An 8 kg battery rides in the middle of a factory robot, and two of these hold it down. The battery is 155 mm wide and 115 mm high. It stands on soft foam, 3 mm thick when free and 2 mm when pressed, on two level frame flanges. From the battery's centreline, each flange reaches 98 mm out and has an M4 thread at 89 mm. Lift arms swing past at 101 mm. Braking pushes the battery along with about 15 N, and floor joints make it bounce. It is taken out from above for service. With two in each robot, 800 are made a year.

The forces are small, so the strap's main task is to keep the foam pressed and stop the battery from bouncing. A rigid hoop does that without any setting: when its feet meet the flanges, the underside of its top lies 117 mm above them. That is the battery's height plus the foam at 2 mm.

It is 1.5 mm sheet steel, 25 mm wide, laser cut flat and bent four times, then zinc plated. A webbing strap would need tightening by feel.

The legs stand 157 mm apart inside, which leaves 1 mm on each side of the case. The feet turn outwards and end at 98 mm with the flanges, 3 mm short of the lift arms. One 4.5 mm hole in each foot, at 89 mm, takes an M4 screw from above. Two screws free the strap when the battery has to come out.

The model, in CadQuery:

```python
"""Battery strap."""

import cadquery as cq

SIDES = (1, -1)  # left, right
CLEAR = {3: 3.4, 4: 4.5, 5: 5.5, 6: 6.6, 8: 9}
SPINE_TOP = 112
SPINE_EDGE = 98
BATTERY_W = 155
BATTERY_H = 115
PAD_T = 2
BATTERY_TOP = SPINE_TOP + PAD_T + BATTERY_H
STRAP_W = 25
STRAP_T = 1.5
STRAP_SCREW_X = 89


def bends(*heights):
    """Picks the bend edges at the given heights, leaving out the strap's ends."""
    return lambda e: abs(e.Center().x) < SPINE_EDGE - 1 and any(abs(e.Center().z - h) < 0.01 for h in heights)


side, top = BATTERY_W / 2 + 1, BATTERY_TOP - SPINE_TOP
run = [(-SPINE_EDGE, 0), (-side, 0), (-side, top), (side, top), (side, 0), (SPINE_EDGE, 0)]
outer = [
    (SPINE_EDGE, STRAP_T),
    (side + STRAP_T, STRAP_T),
    (side + STRAP_T, top + STRAP_T),
    (-side - STRAP_T, top + STRAP_T),
    (-side - STRAP_T, STRAP_T),
    (-SPINE_EDGE, STRAP_T),
]

strap = (
    cq.Workplane("XZ")
    .polyline(run + outer)
    .close()
    .extrude(STRAP_W / 2, both=True)
)
strap = strap.edges("|Y").filter(bends(0, top + STRAP_T)).fillet(2 * STRAP_T)
strap = strap.edges("|Y").filter(bends(STRAP_T, top)).fillet(STRAP_T)

screws = (
    cq.Workplane("XY")
    .pushPoints([(s * STRAP_SCREW_X, 0) for s in SIDES])
    .circle(CLEAR[4] / 2)
    .extrude(2 * STRAP_T, both=True)
)

result = strap.cut(screws)
```
